One part must carry a drone's cargo lock and stop the incoming box. Datum: crank axis, x across, y rearward, heights from the frame plate's underside.

- Plate holes, M3: (±66, ±10.5), (±111, −52).
- Servo, 40.4 × 20, centred x −10.1, stands up through a 61 × 24 opening; its ears rest at +11.5, holes 49.5 × 10 apart.
- Two flat bolts, 12 wide, lie from −3 to −6 and slide 8.3 along x, each against a 4.5 × 34 spring. At the crank, whose horn is 20 across, each bolt has a hook that reaches 14.5 to one side.
- A 1.5 cover on the four inner screws closes the housing from below and keeps the bolts in.
- The box's runner stems, x 102 to 108, stop at y −33. Bolt notches allow 0.6 of error.
- Screw heads, 7.6 across, at (±86, −22) and (±58, −38) are in the way.
- Three switches, 13.3 × 6.5 × 5.3, sense bolts and box; leads rise through 8 mm holes at (46.5, 14.5), (−46.5, −14.5), (104, −45).
- A hand-pulled release strip, 8 × 3 with a 20 × 8 head, moves 12 forward and draws both bolts by two wires. It runs under the nose bracket, a 1.5 sheet, x ±60, that lies against the plate in front of y −53.
- Box roof: −14.5. Its lid, x ±101, stands up to −10.5 and ends at y −31.

The box pushes 51 N. Fifty a year, outdoors.

The notch allows only 0.6 mm, so stops and bolts should be placed by the same piece. I make both in one housing. Its pockets open in several directions, and 50 a year would not pay for a mould, so it is sintered in PA12.

The main bar is 172 × 30 mm and 6.2 mm high. Its channel is 12.6 mm wide, 0.3 mm a side more than the bolts. A post in each bolt's path seats the spring and ends the stroke.

Each stop sits on a 7 mm wide arm that passes outside the screw head, and has its own plate screw. The stops reach down to −13, which clears the box roof by 1.5 mm.

Two pedestals rise through the plate to the servo's ears. Pockets hold the switches, and short bushes keep their leads off the plate's edges. In front, a shallow tray guides the pull strip and keeps its slack wires off the box.

The part in CadQuery (millimetres):

```python
"""Latch housing. The part's x and y count from the crank's axis, but its z = 0 lies 21.5 above the plate's underside.

LATCH_Y, RUNNER_Y and the places made from them count y from the drone's middle, 95 behind the crank's axis.
"""

import math
import cadquery as cq

CLEAR = {2.5: 2.9, 3: 3.4, 4: 4.5, 6: 6.6}  # ISO 273, medium
PILOT = {2.2: 1.8, 2.9: 2.3}  # for tapping screws in nylon
ROOT_SQUARE = 40
PLATE_T = 1.5
PLATE_IN = ROOT_SQUARE / 2
PLATE_OUT = PLATE_IN + PLATE_T
RUNNER_X = 102
RUNNER_Y = -128
RUNNER_TOP = -24.5
RUNNER_T = 3
RUNNER_STEM = 6
SLIDE_PLAY = 0.3
STOP, STOP_L, STOP_LOW, STOP_BOLT, STOP_ARM = (98, 115, 23), 8, -34.5, (111, RUNNER_Y - 19), 7  # from x, to x, long
LATCH_Y, CRANK_R, CRANK_SWING, CRANK_PIN = -95, 7, 70, 5.5
BOLT_W = 12
BOLT_HOOK = (4, 10.5, 14.5)
BOLT_SHOULDER = 28
BOLT_WINDOW = (36, 76, 5)
BOLT_STROKE = 8.3
CRANK_X = CRANK_R * math.sin(math.radians(CRANK_SWING / 2))
FINGER_X = CRANK_X - CRANK_PIN / 2
BOLT_Z = RUNNER_TOP - RUNNER_T
SPRING_D = 4.5
SPRING_SEAT = 42
SPRING_L = BOLT_WINDOW[1] - SPRING_SEAT
LATCH_BAR, LATCH_MIDDLE, LATCH_LOW = (172, 30), (104, 44), BOLT_Z - 0.2
LATCH_SCREWS = [(x, y) for x in (-66, 66) for y in (-10.5, 10.5)]
SWITCH = (6.5, 13.3, 5.3)
SWITCH_PLUNGER = 0.8
SWITCH_OFFSET = 1.5
SWITCH_AT, SWITCH_LEAD, SWITCH_BUSH = (BOLT_SHOULDER + SWITCH_PLUNGER + SWITCH[0], 13), (46.5, 14.5), 8
HOME_AT, HOME_LEAD = (RUNNER_X + RUNNER_STEM / 2 + SWITCH_OFFSET, RUNNER_Y - SWITCH_PLUNGER - SWITCH[0]), (104, RUNNER_Y - 12)
RELEASE = (8, 103, 3)
RELEASE_HEAD = (20, 8, 1.6)
RELEASE_EYE, RELEASE_STROKE, RELEASE_GUIDE, APRON_WALL = (6.5, -50), 12, 19, 1.2
SERVO_CASE, SERVO_MID, SERVO_Z, SERVO_EAR_T = (40.4, 20, 36.7), -10.1, -7.5, 2.5  # standard servo case
SERVO_HOLES = [(SERVO_MID + x, y) for x in (-24.75, 24.75) for y in (-5, 5)]


def at(x, y, z):
    """A level workplane with its origin at a place."""
    return cq.Workplane("XY", origin=(x, y, z))


def both_sides(half):
    return [*half, *[(-c[0], *c[1:]) for c in reversed(half)]]


def both_ends(half):
    """A shape and its twin, half a turn about the crank's axis away."""
    return half.union(half.rotate((0, 0, 0), (0, 0, 1), 180))


ON_FLOOR = (True, True, False)
BUSH_HOLES = [(s * SWITCH_LEAD[0], LATCH_Y + s * SWITCH_LEAD[1]) for s in (1, -1)] + [HOME_LEAD]


def latch_plan(height):
    """The latch's outline, raised from its underside."""
    bar = at(0, 0, LATCH_LOW).box(*LATCH_BAR, height, centered=ON_FLOOR).edges("|Z").fillet(4)
    middle = at(0, 0, LATCH_LOW).box(*LATCH_MIDDLE, height, centered=ON_FLOOR).edges("|Z").fillet(4)
    return bar.union(middle)


RELEASE_Z = LATCH_LOW + APRON_WALL + 0.2
RELEASE_STOP = RELEASE_EYE[1] - RELEASE_HEAD[1] / 2 - RELEASE_STROKE


def release_apron():
    """A shallow tray in front of the latch: it guides the release slide under the nose bracket, and keeps the slack wires off the box."""
    guide, bar = RELEASE[0] / 2 + SLIDE_PLAY + APRON_WALL, LATCH_BAR[1] / 2
    plan = both_sides([
        (LATCH_BAR[0] / 2 - 4, 5 - bar),
        (RELEASE_HEAD[0] / 2 + 4, RELEASE_STOP - APRON_WALL),
        (guide, RELEASE_STOP - APRON_WALL),
        (guide, RELEASE_STOP - RELEASE_GUIDE),
    ])
    floor = LATCH_LOW + APRON_WALL
    tray = at(0, 0, floor).polyline(plan).close().offset2D(-APRON_WALL, "intersection").extrude(2 * RELEASE[2])
    slideway = at(0, RELEASE_STOP - RELEASE_GUIDE / 2, floor).box(
        2 * (guide - APRON_WALL), RELEASE_GUIDE, 2 * RELEASE[2], centered=ON_FLOOR
    )
    return (
        at(0, 0, LATCH_LOW).polyline(plan).close().extrude(RELEASE_Z + RELEASE[2] - LATCH_LOW)
        .cut(tray.union(slideway))
        .cut(latch_plan(2 * RELEASE[2]))
    )


def box_stop():
    """The right end stop, on an arm that reaches round a screw head under the plate: stops and bolts are placed by one piece."""
    (inner, outer, long), face, arm_x = STOP, RUNNER_Y - LATCH_Y, RUNNER_X - STOP_ARM
    corners = [(LATCH_BAR[0] / 2 - 4, -11.5), (arm_x, -14), (arm_x, face - STOP_ARM), (inner + STOP_ARM, face - STOP_ARM)]
    arm = cq.Wire.makePolygon([cq.Vector(x, y, -PLATE_OUT) for x, y in corners]).fillet(4)
    return (
        at(0, 0, -PLATE_OUT).add(arm.offset2D(STOP_ARM / 2)).toPending().extrude(LATCH_LOW + PLATE_OUT)
        .union(at(inner, face - long, -PLATE_OUT - STOP_L).box(outer - inner, long, STOP_L, centered=False))
        .union(at(inner, face - long + 7.5, STOP_LOW).box(outer - inner, long - 7.5, -PLATE_OUT - STOP_LOW, centered=False))
        .cut(at(STOP_BOLT[0], STOP_BOLT[1] - LATCH_Y, -PLATE_OUT).circle(CLEAR[3] / 2).extrude(-STOP_L))
    )


def make_latch_housing():
    channel, heel, bar = BOLT_W / 2 + SLIDE_PLAY, FINGER_X - 4 - BOLT_STROKE, LATCH_BAR[0] / 2
    thick = -PLATE_OUT - LATCH_LOW
    stop = box_stop()
    housing = (
        latch_plan(thick)
        .cut(at(0, 0, LATCH_LOW).pushPoints(LATCH_SCREWS).circle(CLEAR[3] / 2).extrude(thick))
        .union(release_apron())
        .union(stop)
        .union(stop.mirror("YZ"))
    )
    for side in (-1, 1):  # the ways of the release wires
        way = [(side * (bar - x), y) for x, y in ((-1, 1), (21, -16), (15, -16), (-1, -7))]
        housing = housing.cut(at(0, 0, RUNNER_TOP - 0.2).polyline(way).close().extrude(RUNNER_T + 0.2))

    depth = RUNNER_TOP + 0.2 - LATCH_LOW
    heel_room = at(heel, 0, LATCH_LOW).box(BOLT_SHOULDER + SLIDE_PLAY - heel, BOLT_HOOK[2] + SLIDE_PLAY, depth, centered=False)
    housing = housing.cut(
        at(0, 0, LATCH_LOW).box(LATCH_BAR[0], 2 * channel, depth, centered=ON_FLOOR).union(both_ends(heel_room))
    )

    # seats the spring and stops the bolt
    seat = at(BOLT_WINDOW[0], 0, LATCH_LOW).box(
        SPRING_SEAT - BOLT_WINDOW[0], BOLT_WINDOW[2] - 2 * SLIDE_PLAY, thick, centered=(False, True, False)
    )
    spring = (
        cq.Workplane("YZ", origin=(SPRING_SEAT, 0, BOLT_Z + RUNNER_T / 2))
        .circle(SPRING_D / 2 + 0.2)
        .extrude(SPRING_L + 1)
    )
    housing = housing.union(both_ends(seat)).cut(both_ends(spring))

    ears = SERVO_Z - SERVO_EAR_T
    housing = (
        housing
        .union(
            at(0, 0, -PLATE_OUT)
            .pushPoints([(SERVO_MID + s * 24.9, 0) for s in (-1, 1)])
            .box(8.6, SERVO_CASE[1], ears + PLATE_OUT, centered=ON_FLOOR)
        )
        .cut(at(0, 0, ears).pushPoints(SERVO_HOLES).circle(PILOT[2.9] / 2).extrude(-9))
        .cut(at(0, 0, LATCH_LOW).circle(10.5).extrude(7))
    )

    # the lock switches' pockets
    corner = at(BOLT_SHOULDER, SWITCH_AT[1], LATCH_LOW)
    switch = corner.box(SWITCH_AT[0] - BOLT_SHOULDER, SWITCH[1] + SLIDE_PLAY, thick, centered=(False, True, False))
    lead = at(BOLT_SHOULDER, SWITCH_AT[1], LATCH_LOW).box(
        SWITCH_LEAD[0] + 2.5 - BOLT_SHOULDER, 11.6, thick - 1.2, centered=(False, True, False)
    )
    housing = housing.cut(both_ends(switch.union(lead)))

    # the home switch's pocket
    for width, long in ((SWITCH[1] + SLIDE_PLAY, RUNNER_Y - HOME_AT[1]), (11.6, RUNNER_Y - HOME_LEAD[1] + 2.5)):
        housing = housing.cut(
            at(HOME_AT[0], RUNNER_Y - LATCH_Y - long, STOP_LOW).box(width, long, SWITCH[2], centered=(True, False, False))
        )

    # bushes guard the switches' leads in the plate
    bushes = [(x, y - LATCH_Y) for x, y in BUSH_HOLES]
    return (
        housing
        .union(at(0, 0, -PLATE_OUT).pushPoints(bushes).circle(SWITCH_BUSH / 2 - SLIDE_PLAY).extrude(2 * PLATE_T))
        .cut(at(0, 0, -PLATE_OUT - STOP_L).pushPoints(bushes).circle(2.2).extrude(2 * STOP_L))
    )


result = make_latch_housing()
```
